Design the support for a position sensor that runs alongside a hydraulic cylinder.

- Datum: the cylinder's axis. The barrel is 82 mm outside; its bore is honed once everything on its side is in place.
- The sensor's underside lies 52 mm from the axis. It has two feet, each 62 mm wide, 16 mm long and 4 mm thick, with holes for M5 × 12 screws 25 mm either side of the centre line.
- One support goes under each foot. The sensor weighs 1.1 kg and is shaken when the rig's bucket strikes something.
- Oil and paint get on it.
- Ten a year.

The gap to fill is only 11 mm at the centre line, and the support must sit firmly on a round barrel. A block with a saddle in its underside does that, welded on before the bore is honed.

It is plasma-cut from 38.1 mm S355 plate, with 2 mm to spare on top, and the saddle is then milled, because the torch can't hold its gap. The top is milled in the same clamping: a plasma cut through plate this thick slopes by a degree or so, about 0.7 mm over the block's length, and the sensor's feet would be strained as they are screwed down. The plate's thickness becomes the block's length along the barrel. That is more than the 16 mm foot needs, and it gives each side a 38 mm weld. The saddle has a 41.2 mm radius, 0.2 mm over the barrel's.

The block is 62 mm wide, like the sensor's foot. At the centre it is just 10.8 mm thick, but the barrel curves away, and at the screws there is 19 mm. The M5 holes have 10 mm of thread and end over 4 mm short of the saddle, so a drill can't reach the barrel.

The model, in OpenSCAD:

```openscad
// Sensor post.

$fn = 96;

T38 = 38.1;
WELD_GAP = 0.2;
BARREL_WALL = 6;
BLOCK_WIDE = 62;
POST_TOP = 52;
bore = 70;
SENSOR_SCREW_X = 25;
outer = bore + 2 * BARREL_WALL;

// M5 sensor screws
thread = 5;
pitch = 0.8;
tap_drill = 4.2;
thread_deep = 10;
POINT = 0.3;  // height of a drill's point, in diameters

eps = 0.01;

module rectangle(x0, y0, x1, y1, r) {
    translate([x0 + r, y0 + r])
        offset(r = r)
            square([x1 - x0 - 2 * r, y1 - y0 - 2 * r]);
}

// A tapped hole going up from the origin, with its drill point.
module tapped(d, pitch, drill, deep) {
    depth = deep + 2.5 * pitch;
    rotate_extrude()
        polygon([
            [0, -eps],
            [d / 2, -eps],
            [d / 2, deep],
            [drill / 2, deep],
            [drill / 2, depth],
            [0, depth + POINT * drill]
        ]);
}

module block_outline() {
    difference() {
        rectangle(-BLOCK_WIDE / 2, outer / 2 - 10, BLOCK_WIDE / 2, POST_TOP, 2);
        circle(r = outer / 2 + WELD_GAP, $fn = 288);
    }
}

difference() {
    linear_extrude(height = T38)
        block_outline();

    // each post carries a foot of the sensor
    for (s = [-1, 1])
        translate([s * SENSOR_SCREW_X, POST_TOP, T38 / 2])
            rotate([90, 0, 0])
                tapped(thread, pitch, tap_drill, thread_deep);
}
```
